- Closes a round robot vacuum and holds down parts inside.
- Datum: floor under its middle; y backward, z up.
- Chassis posts, tops at z 73: (±77, −50), (±146, 45), (±127, −86).
- Side panels: radius 167.7, up to z 68.5. A moving bumper covers the nose.
- On top: trim disc Ø304 at z 82.5; turning lidar Ø60 at (0, −21), its cap's four posts on radius 35.5; three keys, their board at z 73, fixed at (±41, −118).
- Rear: charging pads 34 × 8 at z 77, 36° to each side; infrared window.
- The water cup slides out backward below z 68.5. Its 30 mm latch hooks at y 143, z 75.4.
- Pressed onto pegs under the roof, by two Ø2 holes 6.5 apart: bump switches at (±59, −149), and the infrared receiver at (40, 146), behind its window.
- To hold: shaft journals Ø9.0 (x ±84, y −85.6, z 63.5); the shaft's two cams (x ±93.2 to ±100.8), whose lobes swing up to z 80.5; spring posts, Ø4.9 at their tips (±99.5, −11.5), pulled forward with about 20 N; blower in a Ø60 sleeve, its axis along y, its middle at (69, 72, 50).
- 200,000 a year.

So many parts end just under the roof that the cover can replace most of their clamps. It is a 2 mm ABS shell, and its ribs and bosses all point down and draw with the mould. Two slides form the rear window and the flats for the charging pads.

Six bosses meet the chassis posts, and the screws come from below, so none shows. Short ribs close the shaft's open bearings from above and press on the blower's sleeve. Two sockets with wide mouths catch the tips of the spring posts, which would otherwise stand as free cantilevers.

The lidar's opening is 63 mm, 1.5 mm clear all round. A 24 mm wide rib at y 143 is the latch's catch, and a notch in the rim lets the latch's button through. Over the nose the skirt is left out, and only a thin ledge reaches under the bumper.

CAD program (build123d, mm):

```python
"""Top cover."""

from math import cos, radians, sin, tan
from build123d import *

DRAFT = 0.5
SMALL, MEDIUM, LARGE = 2.2, 2.9, 3.5  # thread-forming screws
PILOT = {SMALL: 1.75, MEDIUM: 2.3, LARGE: 2.8}
CLEAR = {SMALL: 2.5, MEDIUM: 3.2, LARGE: 3.9}
BOSS = {SMALL: 5, MEDIUM: 6.2, LARGE: 7.4}
PEG = 2
PEG_PITCH = 6.5
PAD_ANGLE = 36
R, PANEL_R, WALL = 168, 167.7, 2
BUMPER_Z = 25
COVER_Z = 68.5
DECK = 84
RIM = 87
HEIGHT = 107
ROOF = DECK - 1.5
CEILING = ROOF - WALL
GAP_Y, GAP_SLOPE, GAP = -24, 0.41, 8.5
NOSE_R = 162
LIDAR_Y = -21
TURRET_POST_R = 35.5
TURRET_POSTS = [(TURRET_POST_R * cos(radians(a)), LIDAR_Y + TURRET_POST_R * sin(radians(a))) for a in (45, 135, 225, 315)]
KEY_Y = -118
KEY_PITCH = 23
KEY_BOARD_Z = 73
KEY_SCREW_X = 41
LATCH_HALF = 15
LATCH_CATCH = 143
REAR_WINDOW, PAD_Z, PAD_SIZE = (20, 60, 71.5, 81.5, 1), 77, (34, 8)
SPRING_X = 99.5
SPRING_POST_Y = -11.5
SPRING_POST_D = 5
LIFT_Y = -85.6
LIFT_Z = 63.5
LIFT_POST_X = 84
CAM_FACES = (93.2, 100.8)
CAM_RELIEF = 0.7
CAM_RIBS = CAM_FACES[0] - 1.2, CAM_FACES[1] + 1.5
BLOWER_X = 69
BLOWER_Z = 50
BLOWER_D = 56
BLOWER_RIB_Y = 72
COVER_POSTS, POST_TOP = [(s * x, y) for s in (1, -1) for x, y in ((77, -50), (146, 45), (127, -86))], 73
BUMP_SWITCHES = [(59, -149, 22), (-59, -149, 158)]
RECEIVER = (40, 146, 0)
PLANES = {"z": (Plane.XY, 1), "x": (Plane.YZ, 1), "y": (Plane.XZ, -1)}
FAR = 600


def outline(*corners):
    """A sketch through corners (u, v), or (u, v, radius) where they are rounded."""
    points = [Vector(*c[:2]) for c in corners]
    if sum(a.cross(b).Z for a, b in zip(points, points[1:] + points[:1])) < 0:
        return outline(*corners[::-1])
    arcs = []
    for k, (corner, p) in enumerate(zip(corners, points)):
        radius = corner[2] if len(corner) > 2 else 0
        back, on = (points[k - 1] - p).normalized(), (points[(k + 1) % len(points)] - p).normalized()
        half = radians(back.get_angle(on)) / 2
        arcs.append((p + back * (radius / tan(half)), p + (back + on).normalized() * (radius / sin(half) - radius), p + on * (radius / tan(half))) if radius > 0 else (p, None, p))
    edges = []
    for (a, middle, b), following in zip(arcs, arcs[1:] + arcs[:1]):
        edges += [Edge.make_three_point_arc(a, middle, b)] if middle is not None else []
        edges += [Edge.make_line(b, following[0])] if (following[0] - b).length > 1e-6 else []
    return Face(Wire(edges))


def rect(u0, u1, v0, v1, radius=0):
    return outline((u0, v0, radius), (u1, v0, radius), (u1, v1, radius), (u0, v1, radius))


def oblong(u, v, width, height, radius=0):
    return rect(u - width / 2, u + width / 2, v - height / 2, v + height / 2, radius)


def disc(u, v, d):
    return Face(Wire.make_circle(d / 2, Plane(origin=(u, v, 0))))


def discs(spots, d):
    return [disc(u, v, d) for u, v, *_ in spots]


def ring(u, v, outer, inner):
    return disc(u, v, outer) - disc(u, v, inner)


def grown(sketch, by):
    return Face(sketch.faces()[0].outer_wire().offset_2d(by, kind=Kind.INTERSECTION)) if by else sketch


def frame(sketch, wall):
    return sketch - grown(sketch, -wall)


def prisms(sketches, start, end, draft=DRAFT, axis="z"):
    """Extrusions along an axis that have the sketch's size at start and narrow toward end."""
    plane, way = PLANES[axis]
    start, end, solids = start * way, end * way, []
    for face in (f for sketch in (sketches if isinstance(sketches, list) else [sketches]) for f in sketch.faces()):
        solid = Solid.extrude(face.moved(Pos(0, 0, start)), (0, 0, end - start))
        if draft:
            sides = [f for f in solid.faces() if abs(f.normal_at().Z) < 0.5]
            solid = solid.draft(sides, Plane(origin=(0, 0, start), z_dir=(0, 0, end - start)), draft)
        solids.append(solid.moved(plane.location))
    return solids


def prism(sketch, start, end, draft=DRAFT, axis="z"):
    return prisms(sketch, start, end, draft, axis)[0]


def across(sketch, x0=-FAR, x1=FAR):
    """A side view (y, z), extruded across the product."""
    return prism(sketch, x0, x1, 0, "x")


def spun(*profile, at=(0, 0)):
    """A profile (radius, z) revolved about an upright axis."""
    return Solid.revolve(outline(*profile).moved(Plane.XZ.location), 360, Axis.Z).moved(Pos(*at) * Rot(0, 0, 100))


def pad(sketches, start, end, draft=DRAFT, axis="z"):
    add(prisms(sketches, start, end, draft, axis))


def pocket(sketches, start, end, draft=DRAFT, axis="z"):
    add(prisms(sketches, start, end, draft, axis), mode=Mode.SUBTRACT)


def block(sketches, start, end, axis="z"):
    pad(sketches, start, end, 0, axis)


def pierce(sketches, start, end, axis="z"):
    pocket(sketches, start, end, 0, axis)


def cut(*solids):
    add(list(solids), mode=Mode.SUBTRACT)


def bosses(spots, base, top, screw=MEDIUM, cored_from=None):
    """Screw bosses on the face at base; tall ones are cored out from the face behind it."""
    way = 1 if top > base else -1
    d = BOSS[screw] + (1.6 if cored_from is not None else 0)
    pad(discs(spots, d), top, base - way * 0.3, -DRAFT)
    if cored_from is None:
        pierce(discs(spots, PILOT[screw]), top, base - way * 0.8)
    else:
        depth = top - way * 3.2 * screw
        cut(*prisms(discs(spots, PILOT[screw] + 0.08), top, depth), *prisms(discs(spots, d - 3.2), depth - way * 2, cored_from, -DRAFT))


def seated(seat, z=0):
    return Pos(seat[0], seat[1], z) * Rot(0, 0, seat[2])


def seats(places, base, top):
    """A rib with two pointed pegs, onto which a switch, sensor or nozzle is pressed."""
    way, spots = 1 if top > base else -1, [(-PEG_PITCH / 2, 0), (PEG_PITCH / 2, 0)]
    pegs = [d.moved(seated(p)) for p in places for d in discs(spots, PEG + 0.08)]
    pad([oblong(0, 0, 11, 2.4).moved(seated(p)) for p in places], top, base - way * 1.8, -DRAFT)
    block(pegs, top, top + way * 3)
    pad(pegs, top + way * 3, top + way * 4.5, 15)


def frame_at(origin, x_dir, z_dir):
    return Plane(origin=origin, x_dir=x_dir, z_dir=z_dir).location


def gap_y(z, behind=0):
    """The slanted end of the bumper; the body begins GAP behind it."""
    return GAP_Y + (z - BUMPER_Z) * GAP_SLOPE + behind


def ahead_of_gap(behind=0):
    return across(outline((gap_y(0, behind), 0), (gap_y(HEIGHT, behind), HEIGHT), (-FAR, HEIGHT), (-FAR, 0)))


def between(y0, y1):
    return prism(rect(-FAR, FAR, y0, y1), -50, 200, 0)


def cover_room():
    r = PANEL_R
    inside = spun((0, COVER_Z), (r - 2.1, COVER_Z), (r - 2.3, RIM - 3.2), (163.8, RIM - 2), (159, RIM - 2), (158.4, CEILING), (0, CEILING))
    return inside - (ahead_of_gap(GAP) & prism(disc(0, 0, 2 * R), CEILING, HEIGHT, 0))


def pad_place(side):
    out = Vector(side * sin(radians(PAD_ANGLE)), cos(radians(PAD_ANGLE)), 0)
    return frame_at(out * (R - 1.3) + Vector(0, 0, PAD_Z), (0, 0, 1), out)


def key_slots(play):
    return [oblong(k * KEY_PITCH, KEY_Y, 19 + play, 4.4 + play, 2) for k in (-1, 0, 1)]


r, skirt = PANEL_R, prism(ring(0, 0, 2 * R + 4, 2 * R - 12), 0, HEIGHT, 0)
with BuildPart() as cover:
    add(spun((0, COVER_Z), (0, ROOF), (156.5, ROOF), (157.3, RIM), (164.5, RIM), (r - 0.2, RIM - 2), (r, COVER_Z)))
    cut(cover_room(), ahead_of_gap(GAP) & prism(ring(0, 0, 2 * R + 4, 312), 0, HEIGHT, 0))
    add(spun((155, ROOF), (NOSE_R - 0.3, ROOF), (NOSE_R - 0.3, CEILING), (155, CEILING)) & between(-FAR, 7))  # ledge under the bumper
    pocket(rect(-LATCH_HALF - 0.6, LATCH_HALF + 0.6, 156.4, FAR), COVER_Z - 1, RIM + 1, 0)  # notch for the tank's latch
    bosses(COVER_POSTS, CEILING, POST_TOP)
    bosses([(s * KEY_SCREW_X, KEY_Y) for s in (1, -1)], CEILING, KEY_BOARD_Z, SMALL)
    pocket([rect(s * CAM_RIBS[0], s * CAM_RIBS[1], LIFT_Y - 6, LIFT_Y + 6) for s in (1, -1)], CEILING, CEILING + CAM_RELIEF, 30)  # the cams' lobes swing through here
    # ribs that trap the lift shaft and its cams, the blower and the tank
    pad([oblong(s * LIFT_POST_X, LIFT_Y, 2, 10) for s in (1, -1)], CEILING + 0.3, LIFT_Z + 4.65)
    pad([oblong(s * CAM_RIBS[0], LIFT_Y, 1.8, 8) for s in (1, -1)], CEILING + CAM_RELIEF, LIFT_Z + 6)
    pad([oblong(s * CAM_RIBS[1], LIFT_Y, 2, 8) for s in (1, -1)], CEILING + CAM_RELIEF, LIFT_Z - 2)
    pad(oblong(BLOWER_X, BLOWER_RIB_Y, 24, 2), CEILING + 0.3, BLOWER_Z + BLOWER_D / 2 + 1.7)
    pad([disc(s * SPRING_X, SPRING_POST_Y, SPRING_POST_D + 3.6) for s in (1, -1)], CEILING + 0.3, CEILING - 5.5)  # sockets of the spring posts
    cut(*(spun((0, CEILING), (2.48, CEILING), (2.5, CEILING - 3), (3.4, CEILING - 5.5), (0, CEILING - 5.5), at=(s * SPRING_X, SPRING_POST_Y)) for s in (1, -1)))
    pad([rect(s * 26 - 0.8, s * 26 + 0.8, 50, 140) for s in (1, -1)] + [rect(s * 90 - 0.8, s * 90 + 0.8, 96, 116) for s in (1, -1)], CEILING + 0.3, COVER_Z)
    block(rect(-12, 12, LATCH_CATCH, LATCH_CATCH + 2), CEILING + 0.3, 75.4)  # the latch's catch
    seats(BUMP_SWITCHES, CEILING, CEILING - 1.5)
    seats([RECEIVER], CEILING, CEILING - 2.5)
    pierce([disc(0, LIDAR_Y, 63), *discs(TURRET_POSTS, CLEAR[SMALL]), *key_slots(0.8)], CEILING, ROOF)
    cut(prism(rect(*REAR_WINDOW[:4]), 150, R, 0, "y") & skirt)
    for side in (1, -1):
        x = pad_place(side).position.X
        cut(prism(oblong(x, PAD_Z + 0.5, PAD_SIZE[0], PAD_SIZE[1] + 3), 110, R, 0, "y") & prism(oblong(0, 0, 60, 60), 0, 9, 0).moved(pad_place(side)))  # flat for the charging pad
        cut(prism(oblong(x - side, PAD_Z + 0.5, 12, PAD_SIZE[1] + 3), 120, R, 0, "y") & skirt)
        cut(prism(frame(oblong(x - side / 2, PAD_Z - 0.7, PAD_SIZE[0] + 3, 13.4, 2), 0.8), 110, R, 0, "y") - prism(disc(0, 0, 2 * r - 1), 0, HEIGHT, 0))  # seam of the pad's frame

result = cover.part
```
